The elbow of a hand-guided lifting arm: a fork hangs on an upright shaft, which turns in two tapered roller bearings inside the inner arm's sleeve.

Heights in mm from the fork's underside:
- Lower fork eye: 0 to 50, bore 35.2.
- Spacer ring, bore 35.1: 50 to 62, carrying the lower bearing cone.
- Cones, bore 35, 18 wide: 62 to 80 and 216 to 234.
- Lip seal for a 45 mm shaft: 235 to 242.
- Upper fork eye: 250 to 300, bore 45.2, with a radial M8 set screw at 275.
- A hose guide with an M8 stud, 10 long, stands on top, at least 10 above the eye.

The shaft goes in from above, sets the bearings' preload from below without bending the fork, and mustn't turn in it. The fork tilts it with 1.9 kN m and hangs 1.2 kN on it. Dusty halls; 120 a year.

The shaft is turned from 42CrMo4 and ground where the cones sit, at 34.98 mm. Its 45 mm head ends in a shoulder at 234, on the upper cone. An M24 x 1.5 thread below takes a lock nut that draws lower eye, ring and cones together. The head floats in the upper eye, so preload never pulls the fork's arms together. The shank ends 3 mm inside the lower eye, so that the washer bears on the eye.

The tilt puts 1.9 kN m / 250 mm = 7.6 kN on each eye. At the upper bearing, 50 mm away, that bends the 35 mm shank with 380 N m, or 90 MPa. The load comes and goes and the shoulder's corner is sharp, hence alloy steel.

A 3.5 mm long taper leads the head into the seal. A flat faces the set screw. The head stands 12 mm above the eye, with flats 36 mm across to hold it while the nut is set, and an M8 hole for the hose guide.

CAD program (FreeCAD, mm):

```python
"""Elbow shaft."""

import FreeCAD as App
import Part
from FreeCAD import Vector

POST_TUBE_H = 50
SHAFT_D = 35
CONE_W = 18
SEAT_DEPTH = 26
HEAD_D, HEAD_FLAT, FLAT_L, SHAFT_PLAY = 45, 20.5, 14, 0.02
HEAD_LEAD = 3.5  # leads the head into the upper seal against its lip, DIN 3760
HEAD_PROUD, SPANNER, SPANNER_H = 12, 36, 10  # flats, to hold and clock the shaft while its nut sets the bearings
GUIDE_THREAD = 8
GUIDE_TAP = 12
SHAFT_THREAD, SHAFT_PITCH, SHAFT_THREAD_L = 24, 1.5, 40
SLEEVE_GAP = 4
CONE_DEPTH = SEAT_DEPTH - CONE_W
ELBOW_SLEEVE_L = 188
FORK_BOTTOM, FORK_TOP = 2310, 2610
ELBOW_SLEEVE_Z = FORK_BOTTOM + POST_TUBE_H + SLEEVE_GAP


def half_section(points):
    """A turned piece's section from points (diameter, z)."""
    corners = [Vector(d / 2, 0, z) for d, z in points]
    return Part.Face(Part.makePolygon(corners + corners[:1]))


def block(x, y, z):
    """A block between the limits in x, y and z."""
    return Part.makeBox(x[1] - x[0], y[1] - y[0], z[1] - z[0], Vector(x[0], y[0], z[0]))


def threaded_end(d, thread, pitch, root, tip):
    """Section points from a shank of diameter d down over the relief at root to the thread's tip."""
    core = thread - 1.5 * pitch
    return [(d, root + 1), (d - 2, root), (core, root), (core, root - 2 * pitch), (thread, root - 2.75 * pitch),
            (thread, tip + 0.75 * pitch), (core, tip), (0, tip)]


# z = 0 is the shoulder on the upper cone
ELBOW_SHOULDER = ELBOW_SLEEVE_Z + ELBOW_SLEEVE_L - CONE_DEPTH
ELBOW_HEAD = FORK_TOP + HEAD_PROUD - ELBOW_SHOULDER
ELBOW_SHANK = ELBOW_SHOULDER - FORK_BOTTOM - 3
ELBOW_SCREW = FORK_TOP - POST_TUBE_H / 2 - ELBOW_SHOULDER


def shaft_points(head_l, shank_l):
    head, shank = HEAD_D - 2 * SHAFT_PLAY, SHAFT_D - SHAFT_PLAY
    return [(0, head_l), (head - 3, head_l), (head, head_l - 1.5), (head, HEAD_LEAD), (head - HEAD_LEAD, 0), (shank, 0),
            *threaded_end(shank, SHAFT_THREAD, SHAFT_PITCH, -shank_l, -shank_l - SHAFT_THREAD_L)]


shaft = half_section(shaft_points(ELBOW_HEAD, ELBOW_SHANK)).revolve(Vector(0, 0, 0), Vector(0, 0, 1), 360)
shaft = shaft.cut(block((HEAD_FLAT, HEAD_D), (-HEAD_D, HEAD_D), (ELBOW_SCREW - FLAT_L / 2, ELBOW_SCREW + FLAT_L / 2)))
for x in ((SPANNER / 2, HEAD_D), (-HEAD_D, -SPANNER / 2)):
    shaft = shaft.cut(block(x, (-HEAD_D, HEAD_D), (ELBOW_HEAD - SPANNER_H, ELBOW_HEAD)))
shaft = shaft.cut(Part.makeCylinder(GUIDE_THREAD / 2, GUIDE_TAP, Vector(0, 0, ELBOW_HEAD - GUIDE_TAP)))

result = shaft
Part.show(result)
```
